The back wall of a bench furnace's base fits between two flat steel ends 937 mm apart and follows their outline: measured from mid-length (x), the tube axis (y) and the bench (z), it stands at y 205 from z 10 to 189, then leans in at 45° to y 101, z 293, about 6 mm from a hot round shell. A floor sheet rests along its foot, and it takes two feet at x ±460, y 175, whose M4 screws thread into 4.76 mm steel plates welded to the floor and the ends, an M40 cable gland at x 428, z 60, and a 48 × 48 mm IEC 61554 instrument at x −418, z 120. Hands must reach fuses and sensors from x −340 to 360 and z 40 to 160 through an opening with a removable cover; each foot bears about 200 N, which its plate brings from the end beside it, the site is indoors and dry, and 60 walls are needed a year.

One piece has to make the wall, the shoulder and a seat for the floor, so I fold it from 1.52 mm DC01 sheet. Laser cutting makes all the openings in the flat, and three folds finish it. It is powder-coated after welding.

A 45 mm flange turns under the floor. It gives room for spot welds and for the 6.6 mm holes that clear the foot screws. The shoulder's free edge would be floppy over 937 mm, so it ends in a lip folded at 90°.

The service opening is 730 × 130 mm with 5 mm corners. The sheet would hold only two M4 threads, so eight 5.4 mm holes round the opening take clinch nuts for the cover.

The instrument's cut-out is 45.4 mm square, which stays within the standard's 45 to 45.6 mm once coated. The gland's hole is 40.5 mm.

The model, in build123d:

```python
"""Base rear."""

from math import cos, radians, sin
from build123d import *

LENGTH = 940  # of the base, over its two ends
BASE_T = 1.52  # also the inside radius of its bends
INNER_LENGTH = LENGTH - 2 * BASE_T
TOE_Y, BACK_Y = -175, 205
NOSE_Y, NOSE_Z = -199, 85
FASCIA_LEAN, FASCIA_H = 14, 151
BROW_Y = NOSE_Y + FASCIA_H * sin(radians(FASCIA_LEAN))
BROW_Z = NOSE_Z + FASCIA_H * cos(radians(FASCIA_LEAN))
RIDGE_Z = BROW_Z - BROW_Y  # where this shoulder and the front wall's, both at 45 degrees, would meet
THROAT_Y = 101  # the shoulder stops short of the shell, so that warm air leaves between them
LIP, RETURN = 9, 45  # stiffening lips of the shoulders; flanges under the floor
FOOT_H = 10
FOOT_X, FOOT_INSET = 460, 30
FEET = [(x, y) for x in (-FOOT_X, FOOT_X) for y in (TOE_Y + FOOT_INSET, BACK_Y - FOOT_INSET)]
HATCH_X, HATCH_Z, HATCH_W, HATCH_H, HATCH_R = 10, 100, 730, 130, 5  # service opening in the back
HATCH_SCREW_PITCH, HATCH_SCREW_EDGE = 240, 10
HATCH_SCREWS = [((k - 1.5) * HATCH_SCREW_PITCH, side * (HATCH_H / 2 + HATCH_SCREW_EDGE)) for k in range(4) for side in (-1, 1)]
LIMITER_X, LIMITER_Z = -418, 120  # the over-temperature limiter is set and reset from behind, with the panel on
GLAND_X = 428
GLAND_Z = 60
GLAND_HOLE = 40.5
CONTROLLER_CUT = 45.4  # once coated, within the 45 to 45.6 of IEC 61554 for 48 x 48
M3, M4, M6 = 3, 4, 6
CLEAR = {M3: 3.4, M4: 4.5, M6: 6.6}
CLINCH = {M4: (5.4, 7.9, 2), M6: (8.7, 11, 4)}  # hole, body, height


def folded(outside, t, plane=Plane.YZ, side=Side.LEFT):
    """Section of a sheet from the corners of its outer face, bent at an inside radius of one thickness."""
    with BuildSketch(plane) as section:
        with BuildLine():
            Polyline(*outside)
            offset(amount=t, side=side, kind=Kind.INTERSECTION)
        make_face()
        for corner in outside[1:-1]:
            outer, inner = section.vertices().sort_by_distance(corner)[:2]
            fillet(inner, t)
            fillet(section.vertices().sort_by_distance(outer)[0], 2 * t)
    return section.sketch


REAR_LINE = [(BACK_Y, FOOT_H), (BACK_Y, RIDGE_Z - BACK_Y), (THROAT_Y, RIDGE_Z - THROAT_Y)]
REAR_FOLDS = [(BACK_Y - RETURN, FOOT_H), *REAR_LINE, (THROAT_Y - LIP, RIDGE_Z - THROAT_Y - LIP)]

with BuildPart() as part:
    extrude(folded(REAR_FOLDS, BASE_T), INNER_LENGTH / 2, both=True)
    with BuildSketch(Plane.XZ.offset(-BACK_Y)):
        with Locations((HATCH_X, HATCH_Z)):
            RectangleRounded(HATCH_W, HATCH_H, HATCH_R)
            with Locations(*HATCH_SCREWS):
                Circle(CLINCH[M4][0] / 2)
        with Locations((GLAND_X, GLAND_Z)):
            Circle(GLAND_HOLE / 2)
        with Locations((LIMITER_X, LIMITER_Z)):
            Rectangle(CONTROLLER_CUT, CONTROLLER_CUT)
    extrude(amount=BASE_T, mode=Mode.SUBTRACT)
    with Locations(*[(x, y, FOOT_H) for x, y in FEET if y > 0]):
        Hole(CLEAR[M6] / 2, 2 * BASE_T)

result = part.part
```
